This panel closes the back of an incubator's fold-down door; with the door open, the flask platform slides out over it. Datum: door's centreline and lower edge.

- **Door shell:** inside, 1.2 to 546.8 mm up. Side returns start at ±460 mm; the panel lies on them, screwed at ±467, five a side, 29, 134, 274, 414 and 519 mm up.
- **Window:** 436 × 286 mm, centred 269 mm up.
- **Chamber gasket:** presses at ±443 to ±458 mm, and 46 to 61 and 516 to 531 mm up.
- **Hinge:** six screws, 160 mm apart, come up through the shell's bottom, 10.5 mm in front of the panel's chamber face.
- **Guide strips:** ±255 mm, screws 99, 214 and 329 mm up. Together they carry up to 366 N.
- **Gas spring:** pulls 200 N on a bracket 388 mm left, two M5 screws 77 and 93 mm up, with a 5 mm plate welded behind.
- **Cover strips:** five screws each, 220 mm apart, 29 and 538 mm up.

Water, ethanol, 60 °C. 400 a year.

The panel is a sealing face, a closing plate and a base for the guide strips. I make it of 1.2 mm DC01 steel, laser-cut and bent. It is powder-coated after the gas spring's plate is welded on, so the coat covers the weld too.

Flanges 20 mm deep at top and bottom go inside the shell, with 1 mm of play in height before coating. They stiffen the long edges. The hinge screws pass through the shell and bite into the lower flange, so they hold both sheets together.

The play in height is there for the coat. Panel and shell are both coated, and 0.06 to 0.1 mm on each of four faces takes 0.24 to 0.4 mm. A play of 0.2 mm would fall short by 0.04 to 0.2 mm, and the panel would jam. Of 1 mm, 0.6 to 0.76 mm is left for the tolerance of the bends.

The flanged part is 916 mm wide and drops between the shell's returns with 2 mm to spare on each side. Beyond it the flat sheet runs on to ±474 mm. It laps the returns by 14 mm, and the side screws sit in the middle of that lap.

The band under the gasket is flat and has no holes, so the soft seal meets an unbroken face. The window opening matches the shell's.

The guide strips stand on single sheet between window and edge. How far it gives under 366 N is to be tested.

CAD program (CadQuery, mm):

```python
"""Door lining, drawn in its place on the cabinet with the door shut.

x runs forward from the cabinet's front, y to the right from its left side, z up from the floor.
The door's centreline is at y = 500 and its lower edge at z = 146.
"""

import cadquery as cq

SIDES = (-1, 1)
CLEAR = {2.9: 3.2, 3: 3.4, 3.5: 4, 4: 4.5, 4.2: 4.5, 4.8: 5.5, 5: 5.5, 6: 6.6, 8: 9, 12: 13.5}  # hole for each screw
PILOT = {2.9: 2.2, 3.5: 2.7, 4.2: 3.3, 4.8: 3.8}  # core hole for each tapping screw
THIN_T = 1.2
PLAY = 1  # in the door shell's height; powder coat on four faces takes up to 0.4
MID = 500
CHAMBER_W = 864
WALL_L = MID - CHAMBER_W / 2
DOOR_W = 1000
PAN_IN = 5
PAN_Z = (146, 694)
LINING_X = 16
DOOR_BACK, DOOR_HALF, DOOR_RETURN, LINING_HALF = LINING_X + THIN_T, DOOR_W / 2 - PAN_IN, 35, 474
WINDOW_Z = 415
WINDOW = (436, 286)
WINDOW_R = 25
KNUCKLE = 7
HINGE_HOLE = 23
HINGE_SCREWS = [k * 160 - 400 for k in range(6)]
LEAF_SCREWS = [(KNUCKLE / 2 + HINGE_HOLE, MID + y) for y in HINGE_SCREWS]
RETAINER_W, RETAINER_Z = 14, (175, 684)  # screwed strips frame the lining, outside the gasket
RETAINER_Y, SIDE_FIXINGS, CROSS_FIXINGS = LINING_HALF - RETAINER_W / 2, (RETAINER_Z[0], 280, 420, 560, 665), [k * 220 for k in range(-2, 3)]
LINING_SCREWS = [(MID + s * RETAINER_Y, z) for s in SIDES for z in SIDE_FIXINGS]
RETAINER_SCREWS = [(MID + y, z) for z in RETAINER_Z for y in CROSS_FIXINGS]
DAMPER_LOW = (-16, 231)
DAMPER_RISE = 11
DAMPER_Y = WALL_L + DAMPER_RISE
DAMPER_FIXINGS = [(s * 8, 22) for s in SIDES]
DAMPER_SCREWS = [(DAMPER_Y + DAMPER_RISE + y, DAMPER_LOW[1] + x) for x, y in DAMPER_FIXINGS]
GUIDE_Y = 255
GUIDE_Z = (225, 495)
GUIDE_SCREWS = (GUIDE_Z[0] + 20, sum(GUIDE_Z) / 2, GUIDE_Z[1] - 20)

z0, z1 = PAN_Z[0] + THIN_T, PAN_Z[1] - THIN_T - PLAY
flange_x = LINING_X + 20
bend = 2 * THIN_T  # outer bend radius
channel_w = 2 * (DOOR_HALF - DOOR_RETURN - 2)

# Bent sheet with a flange along the top and the bottom
channel = (
    cq.Workplane("XZ", origin=(0, MID - channel_w / 2, 0))
    .moveTo(flange_x, z1)
    .lineTo(LINING_X + bend, z1)
    .tangentArcPoint((LINING_X, z1 - bend), relative=False)
    .lineTo(LINING_X, z0 + bend)
    .tangentArcPoint((LINING_X + bend, z0), relative=False)
    .lineTo(flange_x, z0)
    .lineTo(flange_x, z0 + THIN_T)
    .lineTo(LINING_X + bend, z0 + THIN_T)
    .tangentArcPoint((DOOR_BACK, z0 + bend), relative=False)
    .lineTo(DOOR_BACK, z1 - bend)
    .tangentArcPoint((LINING_X + bend, z1 - THIN_T), relative=False)
    .lineTo(flange_x, z1 - THIN_T)
    .close()
    .extrude(-channel_w)
)

# The web runs out past the flanges on both sides
web = cq.Workplane("YZ", origin=(LINING_X, MID, (z0 + z1) / 2)).rect(2 * LINING_HALF, z1 - z0 - 10).extrude(THIN_T)

# An opening with round corners
window = (
    cq.Workplane("YZ", origin=(LINING_X, MID, WINDOW_Z))
    .rect(*WINDOW)
    .extrude(THIN_T)
    .edges("|X")
    .fillet(WINDOW_R)
)

lining = channel.union(web).cut(window)

lining = (
    lining.copyWorkplane(cq.Workplane("XY", origin=(0, 0, z0)))
    .pushPoints(LEAF_SCREWS)
    .circle(PILOT[4.2] / 2)
    .cutBlind(THIN_T)
)

lining = (
    lining.copyWorkplane(cq.Workplane("YZ", origin=(LINING_X, 0, 0)))
    .pushPoints(LINING_SCREWS)
    .circle(CLEAR[2.9] / 2)
    .cutBlind(THIN_T)
    .pushPoints(RETAINER_SCREWS)
    .circle(PILOT[2.9] / 2)
    .cutBlind(THIN_T)
    .pushPoints([(MID + s * GUIDE_Y, z) for s in SIDES for z in GUIDE_SCREWS])
    .circle(CLEAR[4.2] / 2)
    .cutBlind(THIN_T)
    .pushPoints(DAMPER_SCREWS)
    .circle(CLEAR[5] / 2)
    .cutBlind(THIN_T)
)

result = lining
```
